Design the joint between a survey drone's front leg and its boom, so that a broken leg can be changed in the field. The boom is a level 16 mm tube, and measured from its axis a cap already bonded over it offers two flat ears facing down 6.5 mm below, 42 mm wide overall and 24 mm long, with 3.4 mm holes 16.5 mm to either side for screws from above. The leg is an upright carbon tube, 15 mm outside and 13 mm inside, whose top, chamfered 0.7 mm inside, lies 18 mm below the axis; a drifting touchdown pushes its foot sideways with 140 N, 155 mm below that top. It works outdoors on wet grass, and the yearly need is 60.

The side load makes 140 x 155 = 21,700 N mm at the top of the leg, and whatever enters the leg must fit a 13 mm bore. A solid 12.85 mm spigot has a section modulus of 208 mm³, so it sees 104 MPa. That rules out printed nylon. I mill it from 6061-T6, which yields at 276, and anodise it.

The spigot is 26 mm long and is bonded into the leg. An 8 mm bore, 20 mm deep, lightens it but stops 6 mm short of the root, which stays solid. The root has a 0.76 mm fillet, and a larger one of 3 mm joins the 15 mm post to the plate above.

That plate is 42 x 24 x 4.5 mm and meets the cap's ears. A shallow groove in its top clears the boom. Two M3 threads take the screws, so clamp and leg come off together with no loose nuts.

The part in FreeCAD (millimetres):

```python
"""Leg clamp. Comes off its cap with the leg. At 140 N its spigot's root bears 104 MPa, or about 190 in the fillet, against a yield of 276."""

import math

import FreeCAD as App
import Part
from FreeCAD import Vector

BOOM_Z = 173
BOOM_D = 16
LEG_D = 15
LEG_TOP = BOOM_Z - 18
SPIGOT_D, SPIGOT_L, SPIGOT_BORE = 12.85, 26, (8, 20)  # bonded in a front leg; its bore ends short of the root
SPIGOT_FILLET, POST_FILLET = 0.762, 3.048  # the corners of two bull-nose cutters
LEG_CLAMP_L = 24
LEG_CLAMP_W = 42
LEG_EAR_X = 16.5
LEG_EAR_Z = -6.5
CLAMP_EAR_T = 4.5
GLUE = 0.15  # play of a bonded tube


def line(*points):
    """Lines through (x, z) points on the XZ plane."""
    return Part.makePolygon([Vector(x, 0, z) for x, z in points]).Edges


def fillet(x, z, radius):
    """Arc in the inside corner at (x, z), from its shoulder down to its wall."""
    k = radius * (1 - math.sqrt(0.5))
    return [Part.Arc(Vector(x + radius, 0, z), Vector(x + k, 0, z - k), Vector(x, 0, z - radius)).toShape()]


top, under, r = LEG_TOP - BOOM_Z, LEG_EAR_Z - CLAMP_EAR_T, SPIGOT_D / 2
ears = Part.makeBox(LEG_CLAMP_W, LEG_CLAMP_L, CLAMP_EAR_T, Vector(-LEG_CLAMP_W / 2, -LEG_CLAMP_L / 2, under))

post = Part.Wire(
    line((0, LEG_EAR_Z), (LEG_CLAMP_L / 2 - 1, LEG_EAR_Z), (LEG_CLAMP_L / 2 - 1, under), (LEG_D / 2 + POST_FILLET, under))
    + fillet(LEG_D / 2, under, POST_FILLET)
    + line((LEG_D / 2, under - POST_FILLET), (LEG_D / 2, top), (r + SPIGOT_FILLET, top))
    + fillet(r, top, SPIGOT_FILLET)
    + line((r, top - SPIGOT_FILLET), (r, top - SPIGOT_L + 1), (r - 1, top - SPIGOT_L), (0, top - SPIGOT_L), (0, LEG_EAR_Z))
)
clamp = ears.fuse(Part.Face(post).revolve(Vector(0, 0, 0), Vector(0, 0, 1), 360)).removeSplitter()

cuts = [
    Part.makeCylinder(SPIGOT_BORE[0] / 2, SPIGOT_BORE[1], Vector(0, 0, top - SPIGOT_L)),
    Part.makeCylinder((BOOM_D + GLUE) / 2, 2 * LEG_CLAMP_L, Vector(0, -LEG_CLAMP_L, 0), Vector(0, 1, 0)),
]
for x in (-LEG_EAR_X, LEG_EAR_X):
    cuts.append(Part.makeCylinder(1.5, 2 * BOOM_D, Vector(x, 0, -BOOM_D)))  # M3

result = clamp.cut(cuts).removeSplitter()
Part.show(result)
```
